Where two arm modules meet, sixteen M4 countersunk screws sit in a shallow recess round the joint. I need something to hide them and keep dirt out of their sockets. The recess floor is 112 across and 12.5 wide. Measured from the joint face, the screws lie at 6.25, with their heads 0.25 below the floor. One side of the recess is a neck 115 or 116 across, the other a rim of 115 or 116, and nothing may stand out beyond that rim. A technician must be able to push it aside over neck or rim by hand and put it back, many times. It carries no load, and sealing against water is done elsewhere. The surface is wiped with alcohol. We use 2,500 a year.

It has to grip a round seat, move over a slightly larger neck and come back to size, so it is a plain rubber ring. EPDM stands the alcohol wipes. A constant section can be extruded as hose and cut to width, with no mould.

The bore is 111.2, which is 0.8 under the seat. That stretches it 0.7% in place, enough to hold it, and 4.3% on a 116 neck, which a thumb can manage. The wall is 1.5, so on the 112 seat it comes to about 115 across, no more than the smaller rim. The width is 12.3, leaving 0.1 at each side of the recess so that it doesn't buckle when slid home. It needs no holes or lips, because the screw heads lie below the seat.

CAD program (FreeCAD, mm):

```python
"""Large band."""

import FreeCAD as App
import Part
from FreeCAD import Vector

BAND_GAP, BAND_STRETCH = 0.1, 0.8  # beside a seam band; how much smaller than its seat it is cut

d = 116  # housing
band_w = 12.5
band_t = 1.5
neck = d - 1
seat_d = neck - 2 * band_t


def band(seat, wall, room):
    radius = (seat - BAND_STRETCH) / 2
    height = room - 2 * BAND_GAP
    base = Vector(0, 0, BAND_GAP - room)
    outside = Part.makeCylinder(radius + wall, height, base)
    inside = Part.makeCylinder(radius, height, base)
    return outside.cut(inside)


result = band(seat_d, band_t, band_w)
Part.show(result)
```
